Behind the two plug-in units of a server power supply, one board collects their 12 V and passes it to the server's wires. Design its outline and holes.

Datum: x forward from the cage's rear end, y from the middle.

- Two card-edge sockets, 47 mm wide, straddle the board's front edge at x = 45, centred at y = ±26.45. Their tails reach back to x = 38.5, and they need a 1.6 mm board.
- M3 fixings: standoffs at x = 33, y = ±46; wall tabs at x = 20, y = ±48.
- The cage is 104.9 mm wide inside.
- Wires, all 18 AWG or thinner: 24 at 12 V, up to 33 returns, 7 signals. They leave over the rear.
- Up to 100 A in total; 90 N of push from a unit going in.
- 2,000 a year.

100 A shared by 24 wires is 4.2 A each on average. What matters is the copper that leads to them, because the current comes from the sockets in front and must pass between the holes.

So the holes line up in columns 6.8 mm apart. With 1.4 mm holes, 5.4 mm of 12 V copper runs unbroken between columns. The returns' copper has to pass the 12 V holes without touching them; with 0.5 mm clear round each hole, it keeps 4.4 mm. The 12 V wires take two rows nearest the sockets, the returns three rows behind them, and the signals a single row near the rear edge, 3.4 mm apart. Rows within a group are 3.5 mm apart, so wires with 2.1 mm insulation stand clear of each other.

The board is FR4, 1.6 mm thick for the sockets, and measures 43 × 103 mm. That leaves 0.95 mm to each cage wall and 2 mm to the rear end. Four 3.2 mm holes take the M3 screws. A unit pushes 26.45 mm off the middle, so the two screws on its side take about 70 of the 90 N, or 35 N each, which is little for an M3.

The model, in CadQuery:

```python
"""Backplane. Here x runs rearward, and the cage's rear end is at x = 400; z = 0 is the board's underside."""

import cadquery as cq

TAB_X = 380
TAB_Y = 48
POSTS = [(367, -46), (367, 46)]
PCB = 1.6
PLANE_X = (355, 398)
PLANE_W = 103
PLANE_SCREWS = [(TAB_X, -TAB_Y), (TAB_X, TAB_Y)]
WIRE_HOLE = 1.4  # one for each wire
YELLOW_PADS = [(x, 6.8 * k - 37.4) for k in range(12) for x in (367.5, 371)]
BLACK_PADS = [(x, 6.8 * k - 37.4) for k in range(11) for x in (375.5, 379, 382.5)]
SIGNAL_PADS = [(395, 3.4 * k - 15.4) for k in range(7)]  # 5 V sense, standby, power on, power good, clock, data, 3.3 V sense


def board_blank(x, width):
    return (
        cq.Workplane("XY", origin=(sum(x) / 2, 0, 0))
        .box(x[1] - x[0], width, PCB, centered=(True, True, False))
        .edges("|Z")
        .fillet(1)
    )


board = (
    board_blank(PLANE_X, PLANE_W)
    .faces(">Z")
    .workplane(origin=(0, 0, 0))
    .pushPoints(POSTS + PLANE_SCREWS)
    .hole(3.2)
    .pushPoints(YELLOW_PADS + BLACK_PADS + SIGNAL_PADS)
    .hole(WIRE_HOLE)
)

result = board
```
